At the rear of a robot's forearm, the outermost of three nested shafts is driven through this piece, which also holds the rear bearing of the next shaft inside it. Counting forward from its rear face, it meets a 24-tooth module 2 pinion 80 mm off the axis between 3 and 24 mm, runs in a 60 × 85 × 13 ball bearing from 38 to 51 mm and a 60 × 75 × 8 lip seal from 56 to 64 mm, and joins a Ø56 × 2 mm steel tube at 81 mm; inside, it houses a 45 × 68 × 12 bearing from 0 to 12 mm and a 45 × 60 × 7 seal from 17 to 24 mm, and lets a Ø45 shaft through. It turns in grease at 1,500 rpm with 21 N m at peak and passes on a 400 N axial push, and 300 are made a year.

An 80 mm centre distance at module 2 gives 56 teeth. The rim is 18 mm wide, from 4 to 22 mm, inside the pinion's 21 mm.

Wheel, journal and bearing housing are one piece, so the two shafts stay concentric without a joint between them. It is turned from 16MnCr5, hobbed and case-hardened, with ground bearing seats. From 71 mm forward it is masked against carburising, inside and out, because a weld to the tube on carburised steel would be liable to crack.

Outside, a Ø65 shoulder at 38 mm takes the bearing's inner ring and the 400 N push. The journal is Ø60.01 under the bearing and slightly smaller under the seal, so the bearing slides on freely until its seat.

Inside, the Ø68 seat steps down to Ø60 for the seal, and that step is the inner bearing's shoulder. A Ø47 bore then clears the inner shaft by 1 mm all round.

The front narrows to the tube's Ø56 and ends in a Ø51.9 spigot, 12 mm long, which centres the tube for welding.

The part in CadQuery (millimetres):

```python
"""Roll wheel."""

import math
import cadquery as cq


class Stage:
    def __init__(self, teeth, rim, hub, bearing, seat, seal, tube):
        self.teeth = teeth
        self.rim = rim
        self.hub = hub
        self.bearing = bearing
        self.seat = seat
        self.seal = seal
        self.tube = tube


MODULE, BACKLASH = 2, 0.04
ROLL_STAGE = Stage(56, (200, 218), 82, "6912", 234, (60, 75, 8), (56, 2))
BEND_STAGE = Stage(44, (171, 187), 60, "6909", 196, (45, 60, 7), (40, 2))
SEAL_GAP = 5
WELD_NECK = 17
WELD_SPIGOT = 12
WELD_PLAY = 0.1
K5 = 0.01
PLAY = 0.03
BEARINGS = {"6912": (60, 85, 13), "6909": (45, 68, 12)}


def cos(degrees):
    return math.cos(math.radians(degrees))


def walk(steps):
    """The corners of (diameter, from, to) steps; a gap between two steps is a taper."""
    return list(dict.fromkeys((d / 2, z) for d, a, b in steps for z in (a, b)))


def stepped(outside, inside, lead=0.5):
    """The profile of a turned piece from steps in rising order, with a lead-in on each outer corner."""
    points = walk(outside) + walk(inside)[::-1]
    profile = []
    for before, p, after in zip(points[-1:] + points[:-1], points, points[1:] + points[:1]):
        corner = cq.Vector(*p)
        a, b = cq.Vector(*before) - corner, cq.Vector(*after) - corner
        if b.cross(a).z > 0 and min(a.Length, b.Length) > 2 * lead and abs(a.dot(b)) < 1e-6:
            profile += [(corner + e.normalized() * lead).toTuple()[:2] for e in (a, b)]
        else:
            profile.append(p)
    return profile


def involute(module, teeth, radius, backlash):
    """Half the angle, in radians, that a 20 degree tooth takes at a radius."""
    pitch = module * teeth / 2

    def roll(r):
        a = math.acos(min(1, pitch * cos(20) / r))
        return math.tan(a) - a

    return (math.pi * module / 2 - backlash) / (2 * pitch) + roll(pitch) - roll(radius)


def spur_teeth(module, teeth, start, end):
    """The gaps of a spur gear whose first tooth points along X."""
    pitch = module * teeth / 2
    root, tip = pitch - 1.25 * module, pitch + module
    foot = max(root, pitch * cos(20))
    radii = [foot + (tip + 0.2 - foot) * t for t in (0, 0.15, 0.5, 1)]

    def side(r, way):
        angle = way * (math.pi / teeth - involute(module, teeth, r, BACKLASH))
        return r * math.cos(angle), r * math.sin(angle)

    left, right = [[side(r, way) for r in radii] for way in (1, -1)]
    gap = (
        cq.Workplane("XY", origin=(0, 0, start))
        .moveTo(*left[0])
        .spline(left[1:], includeCurrent=True)
        .lineTo(tip + 2, 0)
        .lineTo(*right[-1])
        .spline(right[-2::-1], includeCurrent=True)
        .close()
        .extrude(end - start)
        .val()
    )
    return cq.Workplane("XY").polarArray(0, 180 / teeth, 360, teeth).eachpoint(lambda loc: gap.moved(loc))


def tip(module, teeth):
    return module * (teeth + 2)


def seal_end(stage):
    return stage.seat + BEARINGS[stage.bearing][2] + SEAL_GAP + stage.seal[2]


def tube_spigot(stage):
    return stage.tube[0] - 2 * stage.tube[1] - WELD_PLAY


def shaft_bore(inner):
    """Of a wheel or splined end that the next shaft inward passes through."""
    return inner.seal[0] + 2


def wrist_wheel(stage, inner):
    """A spur wheel with its journal; its back, where z = 0, holds the bearing and the seal of the next shaft inward."""
    journal, _, width = BEARINGS[stage.bearing]
    _, seat, depth = BEARINGS[inner.bearing]
    back, weld = inner.seat, seal_end(stage) + WELD_NECK
    hub_end, end = seal_end(inner) + 4, weld + WELD_SPIGOT
    outside = [
        (stage.hub, back, stage.rim[0]),
        (tip(MODULE, stage.teeth), *stage.rim),
        (stage.hub, stage.rim[1], hub_end),
        (journal + 5, hub_end, stage.seat),
        (journal + K5, stage.seat, stage.seat + width),
        (journal - PLAY, stage.seat + width, seal_end(stage) + 3),
        (stage.tube[0], seal_end(stage) + 7, weld),
        (tube_spigot(stage), weld, end),
    ]
    inside = [
        (seat, back, back + depth),
        (inner.seal[1], back + depth, seal_end(inner)),
        (shaft_bore(inner), seal_end(inner), end),
    ]

    def from_back(steps):
        return [(d, a - back, b - back) for d, a, b in steps]

    return (
        cq.Workplane("XZ")
        .polyline(stepped(from_back(outside), from_back(inside)))
        .close()
        .revolve(360, (0, 0, 0), (0, 1, 0))
        .cut(spur_teeth(MODULE, stage.teeth, stage.rim[0] - back, stage.rim[1] - back))
    )


result = wrist_wheel(ROLL_STAGE, BEND_STAGE)
```
